- Reducing wheel in a servo, turning round a fixed tower that it must straddle. Heights in mm from the underside of its rim.
- Tower: Ø6.6, top at height 3.1; a Ø2.1 pin stands on it.
- Driven by a 12-tooth pinion, module 0.3, 20°, shifted +0.5: centre distance 9.0, heights −0.35 to 1.65. The ratio is 4.
- Drives a pinion on the pin, heights 3.15 to 8.45: 10 teeth, module 0.4, 20°, shifted +0.5, turned down to Ø4.5 up to height 5.9. That stub enters from above.
- A Ø6.3 gear stands 9.0 from the axis above height 1.7; a Ø14.4 wheel on the same line starts at 6.4.
- 0.26 N·m at stall, reversing, in grease. Make 5,000 a year.

Low down there is room for a 14.7 mm rim but a tower in the middle; higher up the middle is free but a neighbouring gear comes close. The answer is a bell: a 48-tooth rim 1.5 mm wide at the bottom, a 9.4 mm body above it, and the pinion's socket in the roof.

The 7.2 mm bore clears the tower by 0.3 mm all round, and the roof clears its top by as much. The bell's wall is 1.1 mm thick.

The roof is 2.5 mm deep, so the socket holds the stub over a good length. That matters because the rim's middle hangs 2.4 mm below the end of the pinion that guides it.

It is turned from 16MnCr5 bar, broached and hobbed, and only the teeth are hardened. The soft socket is 0.01 mm tight on the stub's tips and takes the torque on its flanks.

The model, in CadQuery:

```python
"""Second wheel."""

import math
import cadquery as cq

LEAD_IN = 0.2
PRESSURE_ANGLE, SHIFT, TOPPING, BACKLASH = 20, 0.5, 0.2, 0.01


class Gear:
    def __init__(self, module, teeth, shift, backlash, topping=0):
        self.module = module
        self.teeth = teeth
        self.shift = shift
        self.backlash = backlash
        self.topping = topping


WHEEL_2 = Gear(0.3, 48, -SHIFT, 0.02)
PINION_2 = Gear(0.4, 10, SHIFT, BACKLASH, TOPPING)


def polar(r, degrees):
    return r * math.cos(math.radians(degrees)), r * math.sin(math.radians(degrees))


def tip_d(gear):
    return gear.module * (gear.teeth + 2 + 2 * (gear.shift - gear.topping))


def root_d(gear):
    return gear.module * (gear.teeth - 2.5 + 2 * gear.shift)


STUB_PRESS, SOCKET_SINK, SOCKET_SINK_ANGLE = 0.01, 0.1, 120
WHEEL_2_Z, WHEEL_2_W, BELL_D, BELL_BORE, BELL_ROOF_Z, BELL_TOP = 24.4, 1.5, 9.4, 7.2, 27.8, 30.3
STUB_2_D = 4.5
PILOT_2_D = 3.7


def half_tooth(gear, r):
    """Half the angle that a tooth spans at a radius; the flank is radial below the base circle."""
    alpha = math.radians(PRESSURE_ANGLE)
    pitch_r = gear.module * gear.teeth / 2
    thickness = gear.module * (math.pi / 2 + 2 * gear.shift * math.tan(alpha)) - gear.backlash
    roll = math.acos(min(1, pitch_r * math.cos(alpha) / r))
    return math.degrees(thickness / (2 * pitch_r) + math.tan(alpha) - alpha - math.tan(roll) + roll)


def teeth_outline(gear):
    """A spur gear with a tooth on +X."""
    root, tip, pitch = root_d(gear) / 2, tip_d(gear) / 2 + 0.01, 360 / gear.teeth
    start = max(root, gear.module * gear.teeth / 2 * math.cos(math.radians(PRESSURE_ANGLE)))
    middle = 0.6 * start + 0.4 * tip
    foot, waist, crest = (half_tooth(gear, r) for r in (start, middle, tip))
    outline = cq.Workplane("XY").moveTo(*polar(root, -foot))
    for k in range(gear.teeth):
        angle = k * pitch
        if start > root:
            outline = outline.lineTo(*polar(start, angle - foot))
        outline = (
            outline.threePointArc(polar(middle, angle - waist), polar(tip, angle - crest))
            .lineTo(*polar(tip, angle + crest))
            .threePointArc(polar(middle, angle + waist), polar(start, angle + foot))
        )
        if start > root:
            outline = outline.lineTo(*polar(root, angle + foot))
        outline = outline.lineTo(*polar(root, angle + pitch - foot))
    return outline.close()


def socket_points(pinion, stub_d, pilot_d):
    """The toothed hole of a wheel: its pinion's stub, less the press at the tips."""
    radii = [pilot_d / 2, (pilot_d + stub_d) / 4, (stub_d - STUB_PRESS) / 2]
    flank = [(r, half_tooth(pinion, r)) for r in radii]
    tooth = [(r, -half) for r, half in flank] + flank[::-1]
    return [polar(r, k * 360 / pinion.teeth + angle) for k in range(pinion.teeth) for r, angle in tooth]


def turned_outline(points):
    """Half a section, from (diameter, height) pairs."""
    return cq.Workplane("XZ").polyline([(d / 2, z) for d, z in points]).close()


def sink_depth(stub_d):
    """Of the countersink's point."""
    return (stub_d + SOCKET_SINK) / 2 / math.tan(math.radians(SOCKET_SINK_ANGLE / 2))


def bell_section():
    roof, top = BELL_ROOF_Z - WHEEL_2_Z, BELL_TOP - WHEEL_2_Z
    return [(0, roof), (BELL_BORE, roof), (BELL_BORE, LEAD_IN), (BELL_BORE + 2 * LEAD_IN, 0), (tip_d(WHEEL_2), 0), (tip_d(WHEEL_2), WHEEL_2_W),
            (BELL_D, WHEEL_2_W), (BELL_D, top - LEAD_IN), (BELL_D - 2 * LEAD_IN, top), (0, top)]


SOCKET_2 = socket_points(PINION_2, STUB_2_D, PILOT_2_D)
gear = WHEEL_2
section = bell_section()
socket = SOCKET_2
stub_d = STUB_2_D

height, sink_r = max(z for _, z in section), (stub_d + SOCKET_SINK) / 2
depth = sink_depth(stub_d)
sink = cq.Solid.makeCone(0, sink_r, depth, pnt=cq.Vector(0, 0, height - depth))

result = (
    turned_outline(section)
    .revolve(360, (0, 0, 0), (0, 1, 0))
    .intersect(teeth_outline(gear).extrude(height))
    .cut(cq.Workplane("XY").polyline(socket).close().extrude(height))
    .cut(cq.Workplane(obj=sink))
)
```
